When a child forces a toy robot's arm, a toothed clutch in the shoulder must click round instead of breaking the drive. You design the half that turns with the arm and slides along the axis; the fixed plate opposite will copy your teeth.

Datum: the plane where the teeth mesh, on the shoulder axis. The disc slides on a round journal of 7.0 mm. A rib of the arm's housing, 1.6 to 3.0 mm behind the datum, has a bore of 20.6 mm and two opposite slots, 4.2 mm wide, which reach 13.0 mm from the axis. They must turn the disc at all times.

A coil spring, 9 mm outside, presses on the disc's back, 3.0 mm behind the datum, with 13 N, rising 1.6 N per mm. The arm's weight needs 0.05 N·m; the clutch should slip between 0.08 and 0.15 N·m when greased, in steps of 15° or finer. 200,000 a year.

Steps of 15° mean 24 radial teeth, on a ring from 11.2 to 20 mm in diameter. Their flanks rise at about 32°. With the spring at 14.5 N as the teeth ride over, a mean radius of 7.8 mm and a friction of 0.18, the slip torque is 14.5 N x 7.8 mm x tan(32° + 10.2°) = 0.10 N·m, and friction in the slots brings it to about 0.12. That holds the arm twice over.

Greased acetal slides well enough on its like, and a moulded part gets its teeth for nothing.

Two tongues, 4 mm wide, reach 12.6 mm from the axis into the slots. Out there the same torque presses less on their sides than it would near the journal, so they drag less as the disc lifts. They are 2.2 mm long, and still overlap the rib by 1.3 mm when the disc has lifted 0.9 mm. The bore is 7.2 mm, a free fit on the journal.

The model, in build123d:

```python
"""Clutch disc."""

import math
from functools import cache
from build123d import *

def tan(degrees):
    return math.tan(math.radians(degrees))


def polar(radius, degrees, centre=(0, 0)):
    return centre[0] + radius * math.cos(math.radians(degrees)), centre[1] + radius * math.sin(math.radians(degrees))


def rect(u0, u1, v0, v1):
    return [(u0, v0), (u1, v0), (u1, v1), (u0, v1)]


PLAY = 0.2  # on the diameter of a moulded running fit
CLUTCH_SEAT = -22.5
CLUTCH_MESH = -19.5
CLUTCH_D = 20
CLUTCH_TEETH = 24
TOOTH_HIGH = 0.9
JOURNAL = 7
TONGUE = (4, 12.6)
UP = Vector(0, 0, 1)


def spot(pull, u, v, w=0):
    """The point w along the pull; u and v are the two other axes in the order x, y, z."""
    return Vector((0, u, v) if pull.X else (u, 0, v) if pull.Y else (u, v, 0)) + pull * w


def outline(pull, points, w, grow=0, radius=0):
    """A polygon at height w, grown all round, its corners rounded."""
    corners = [Vector(*p[:2]) for p in points]
    turn = math.copysign(1, sum(a.cross(b).Z for a, b in zip(corners, corners[1:] + corners[:1])))
    lift, ends, edges = lambda p: spot(pull, p.X, p.Y, w), [], []
    for k, p in enumerate(corners):
        a, b = (p - corners[k - 1]).normalized(), (corners[(k + 1) % len(corners)] - p).normalized()
        na, nb = (Vector(d.Y, -d.X) * turn for d in (a, b))
        mitre, r = (na + nb) / (1 + na.dot(nb)), points[k][2] if len(points[k]) > 2 else radius
        r *= math.copysign(1, a.cross(b).Z * turn)
        centre = p - mitre * r
        ends.append([centre + n * (r + grow) for n in (na, (na + nb).normalized(), nb)] if r else [p + mitre * grow])
    for k, end in enumerate(ends):
        if len(end) > 1:
            edges.append(Edge.make_three_point_arc(*map(lift, end)))
        edges.append(Edge.make_line(lift(end[-1]), lift(ends[(k + 1) % len(ends)][0])))
    return Wire(edges)


def tiers(pull, points, steps, radius=0):
    """A solid through one outline at several heights: steps are (w, grown by)."""
    return Solid.make_loft([outline(pull, points, w, grow, radius) for w, grow in steps], ruled=True)


def prism(pull, points, w0, w1, draft=0, radius=0, true_at=None):
    """An outline drawn from w0 to w1. It narrows along the pull by the draft, and has its size at w0 or true_at."""
    if not draft:
        return Solid.extrude(Face(outline(pull, points, w0, 0, radius)), pull * (w1 - w0))
    return tiers(pull, points, [(w, ((w0 if true_at is None else true_at) - w) * tan(draft)) for w in (w0, w1)], radius)


def turned(pull, profile, at=(0, 0)):
    """A profile of (radius, w) revolved about the pull."""
    return Solid.revolve(Face(Wire.make_polygon([spot(pull, at[0] + r, at[1], w) for r, w in profile])), 360, Axis(spot(pull, *at[:2]), pull))


def rod(pull, at, d, w0, w1, draft=0):
    """A pin of diameter d at w0, narrowing along the pull by the draft."""
    return turned(pull, [(0, w0), (d / 2, w0), (d / 2 - (w1 - w0) * tan(draft), w1), (0, w1)], at)


def pierce(*tools):
    """Plain windows through the wall."""
    add(list(tools), mode=Mode.SUBTRACT)


def clutch_face(hole):
    """A ring of radial teeth whose pitch plane is z = 0, on a disc below it."""
    reach, step = CLUTCH_D / 2 + 1, 360 / CLUTCH_TEETH
    with BuildPart(mode=Mode.PRIVATE) as ring:
        add(turned(UP, [(0, -1), (5.6, -1), (5.6, 0.2), (CLUTCH_D / 2, 0.38), (CLUTCH_D / 2, CLUTCH_SEAT - CLUTCH_MESH), (0, CLUTCH_SEAT - CLUTCH_MESH)]))
        gap = Wire.make_polygon([(*polar(reach, -step / 2), TOOTH_HIGH / 2), (reach, 0, -TOOTH_HIGH / 2), (*polar(reach, step / 2), TOOTH_HIGH / 2)])
        with PolarLocations(0, CLUTCH_TEETH):
            add(Solid.make_loft([Vertex(0, 0, 0), gap]), mode=Mode.SUBTRACT)
        pierce(hole)
    return ring.part


@cache
def make_clutch_disc():
    """It rides over the plate's greased teeth when the arm is forced. Its tongues slide in the arm's housing farther out than the teeth bear, so friction can't lock it"""
    with BuildPart() as disc:
        add(clutch_face(rod(UP, (0, 0), JOURNAL + PLAY, -5, 2)))
        add([prism(UP, rect(-TONGUE[0] / 2, TONGUE[0] / 2, s * (CLUTCH_D / 2 - 1), s * TONGUE[1]), CLUTCH_SEAT - CLUTCH_MESH, -0.8) for s in (1, -1)])
    return disc.part


result = make_clutch_disc()
```
